Three circuit boards of a crawler are to be fitted on the bench, then dropped into the body as one unit on this tray. From the robot's centre, y forward, the bay's floor is free over x ±86 and y 19 to 184, and M4 screws come up through it, 6 mm proud, at x ±77, y 47 and 150. Two boards of 80 x 72 mm are centred at x ±41, y 92, with holes 71 x 63 mm apart. One of 140 x 50 mm is centred at x 0, y 155, with two rows of three holes, 65.5 mm apart in a row and the rows 41 mm apart. All are 1.6 mm thick, have 3.2 mm holes and take 2.9 x 9.5 tapping screws; their pins need 5 mm below. Most plugs are pushed down by hand. The bay is dry and warm, and 100 are built yearly.

Fourteen posts on a thin sheet would be slow to mill and are no trouble to print. I print the tray flat in ASA, which insulates and stands the warmth.

The sheet is 166 x 141 mm and 2 thick. It lies on the floor, so a push on a plug goes straight down through the posts and nothing has to be stiff.

The posts are 8.5 mm high, which leaves 6.5 mm for pins under the boards. Each is 7.5 mm across with a 2.4 mm pilot, so the tapping screw cuts its thread in 2.5 mm of solid wall. Through a 1.6 mm board the screw goes 7.9 mm in, and stops short of the floor.

Four 11 mm bosses, beside the boards, take melted-in M4 inserts for the floor's screws, since threads in plastic would wear when the tray is taken out. They are 8 mm high, half a millimetre below the boards, and need no support in printing.

CAD program (build123d, mm):

```python
"""Board tray. Here -y is forward, so the brief's y has its sign changed; the floor is at z = 0."""

from build123d import *

SIDES = (-1, 1)
BOSS_D = 11
BOSS_H = 8
INSERT_HOLE = {2: 3, 4: 5}
BOARD_EDGE = 4.5
DRIVE_BOARD, DRIVE_ATS = (80, 72), [(s * 41, -92) for s in SIDES]
SERVICE_BOARD, SERVICE_AT = (140, 50), (0, -155)
DRIVE_HOLES = [(s * (DRIVE_BOARD[0] / 2 - BOARD_EDGE), e * (DRIVE_BOARD[1] / 2 - BOARD_EDGE)) for s in SIDES for e in SIDES]
SERVICE_HOLES = [(s * (SERVICE_BOARD[0] / 2 - BOARD_EDGE), e * (SERVICE_BOARD[1] / 2 - BOARD_EDGE)) for s in (-1, 0, 1) for e in SIDES]
TRAY_W, TRAY_FROM, TRAY_TO, TRAY_T = 166, -181, -40, 2
POST_D, POST_H, POST_PILOT = 7.5, 8.5, 2.4
POSTS = [(u + x, v + y) for u, v in DRIVE_ATS for x, y in DRIVE_HOLES] + [(x, SERVICE_AT[1] + y) for x, y in SERVICE_HOLES]
TRAY_BOSSES = [(s * 77, y) for s in SIDES for y in (-150, -47)]
ON = (Align.CENTER, Align.CENTER, Align.MIN)

with BuildPart() as tray:
    with BuildSketch():
        with Locations((0, (TRAY_FROM + TRAY_TO) / 2)):
            RectangleRounded(TRAY_W, TRAY_TO - TRAY_FROM, 5)
    extrude(amount=TRAY_T)
    with Locations(*POSTS):
        Cylinder(POST_D / 2, POST_H, align=ON)
        Hole(POST_PILOT / 2)
    with Locations(*TRAY_BOSSES):
        Cylinder(BOSS_D / 2, BOSS_H, align=ON)
        Hole(INSERT_HOLE[4] / 2)

result = tray.part
```
